Please design the ripper itself for a 1:87 grader: about 2.5 m wide in reality, five teeth down, a row of smaller claws folded up above. Yellow, 20,000 a year.

Raised position in mm, x forward from the tandem axis, z from the floor, y from the middle:

- two upper links at x −26.4, z 14.1, y ±4.8
- a lower link with two arms at x −25.5, z 9.0, y ±4.8
- a dummy cylinder at x −24.4, z 15.5, y 0

All have eyes 1.1 thick and 2.4 across, on 1.0 steel pins. The upper links' eyes grip their pins to hold the pose, so those pins must not turn in your part; they have a knurl at one end for its outer cheek. The teeth should clear the floor by more than 3 and reach it after a drop of 5. A finger may push any tooth with 3 N.

Teeth this thin get bent by fingers, so I choose nylon, which gives before it breaks and needs no paint. A sideways push of 3 N on a tip, 3 mm below the shank's neck of 1.5 × 1.3 mm, gives about 21 MPa in bending. The tip also stands 3.2 mm ahead of the neck, so the same push twists the neck with about 18 MPa of shear. Together they count as about 37 MPa in tension. Moist nylon 6 yields at about 45 MPa, so the tooth holds, with little to spare.

The bar is 29.2 mm wide. Five shanks stand at a pitch of 5.6 mm with their points 4.4 mm above the floor, and six hooks sit between and outside them.

Each link eye runs in a fork 3.0 mm wide with a 1.2 mm slot, which leaves cheeks of 0.9 mm. The forks for the upper links and the cylinder have holes of 0.97 mm, so their pins sit tight, and the knurl of the upper links' pins bites the outer cheek. The lower ones are 1.0 mm for rivets.

The mould opens fore and aft on a stepped parting that follows hooks, shanks and ears. Core pins on two side slides form the holes.

CAD program (CadQuery, mm):

```python
"""Ripper beam."""

import cadquery as cq

PLAY = 0.05
SNUG = 0.03
RIVET_D, LEAF = 1.0, 1.1  # diameter of pins and rivets; thickness of a link's eye
LONG_GRIP = 3.0
FRAME_Y = 6.5
UPPER_EAR, LOWER_EAR, RAM_EAR, EYE_R = (-26.4, 14.1), (-25.5, 9.0), (-24.4, 15.5), 1.2
LINK_Y, FORK_GAP = FRAME_Y - 1.5 * LEAF - PLAY, LEAF + 2 * PLAY
BEAM_EYES = [(UPPER_EAR, LINK_Y, RIVET_D - SNUG), (RAM_EAR, 0, RIVET_D - SNUG), (LOWER_EAR, LINK_Y, RIVET_D)]  # pressed pins above, rivets below
SHANKS, SHANK_PITCH, SHANK_W, HOOK_W = 5, 5.6, 1.3, 1.0
TOOL_BAR = [(-29.6, 8.3, 0.7), (-27.2, 8.5, 0.6), (-27.2, 10.9, 0.6), (-29.6, 10.9, 0.3)]
HOOK = [(-29.5, 10.0), (-30.0, 12.7, 1.2), (-28.8, 13.7, 0.8), (-27.7, 13.6, 0.2), (-27.7, 12.9, 0.2), (-28.8, 12.4, 0.6), (-28.6, 10.0)]
SHANK = [(-29.0, 9.5), (-30.9, 9.5), (-31.0, 8.0, 0.5), (-30.5, 7.5), (-29.5, 4.4, 1.2), (-26.5, 4.5, 0.1), (-26.6, 5.1, 0.2), (-28.4, 5.8, 0.8), (-29.0, 7.6)]


def prism(corners, start, end):
    """Extrudes corners (x, z) or (x, z, radius) along y."""
    spots = [c[:2] for c in corners]
    outline = cq.Sketch().polygon(spots + spots[:1])
    for corner in corners:
        if len(corner) > 2:
            spot = (corner[0], corner[1], 0)
            outline = outline.reset().vertices(cq.selectors.NearestToPointSelector(spot)).fillet(corner[2])
    return cq.Workplane("XZ", origin=(0, start, 0)).placeSketch(outline.reset()).extrude(start - end)


(ux, uz), (lx, lz), (rx, rz) = UPPER_EAR, LOWER_EAR, RAM_EAR
ear = [(-28.3, 10.0), (ux - 1.0, uz + EYE_R, 1.0), (ux + EYE_R, uz + EYE_R, 1.1), (ux + 0.9, 11.2, 1), (lx + EYE_R, lz + 0.9, 1.1), (lx + EYE_R, lz - EYE_R, 1.1), (-29.1, lz - EYE_R), (-29.1, 10.0)]

beam = prism(TOOL_BAR, 0, SHANKS * SHANK_PITCH / 2 + 0.6).faces(">Y").edges().fillet(0.25)
for k in range(SHANKS // 2 + 1):
    y = k * SHANK_PITCH
    beam = beam.union(prism(SHANK, y - SHANK_W / 2, y + SHANK_W / 2))
    holder = (  # shank holder
        cq.Workplane("XY", origin=(-31.7, y, 8.9))
        .box(2.7, 1.9, 1.6, centered=(False, True, False))
        .edges("|Z and <X").fillet(0.7)
        .faces(">Z").edges().fillet(0.3)
    )
    hook = prism(HOOK, y + (SHANK_PITCH - HOOK_W) / 2, y + (SHANK_PITCH + HOOK_W) / 2)
    beam = beam.union(holder).union(hook.faces("<Y or >Y").edges().fillet(0.15))

for way, outside in ((-1, "<Y"), (1, ">Y")):
    leaf = prism(ear, LINK_Y + way * FORK_GAP / 2, LINK_Y + way * LONG_GRIP / 2)
    beam = beam.union(leaf.faces(outside).edges().fillet(0.15))

# tower for the cylinder
tower = prism([(-29.3, 10.6), (rx - 0.6, rz + 1.5, 1.1), (rx + 1.7, rz + 0.2, 1.1), (-27.4, 9.6)], 0, LONG_GRIP / 2)
beam = beam.union(tower.faces(">Y").edges().fillet(0.15))
beam = beam.cut(cq.Workplane("XY", origin=(rx - 1.6, 0, 11)).box(4.6, FORK_GAP / 2, 7, centered=False))

for (x, z), y, d in BEAM_EYES:
    beam = beam.cut(cq.Workplane("XZ", origin=(x, y + LONG_GRIP / 2, z)).circle(d / 2).extrude(LONG_GRIP))

half = cq.Workplane("XY").box(100, 50, 100, centered=(True, False, True))
result = beam.intersect(half).mirror("XZ", union=True)
```
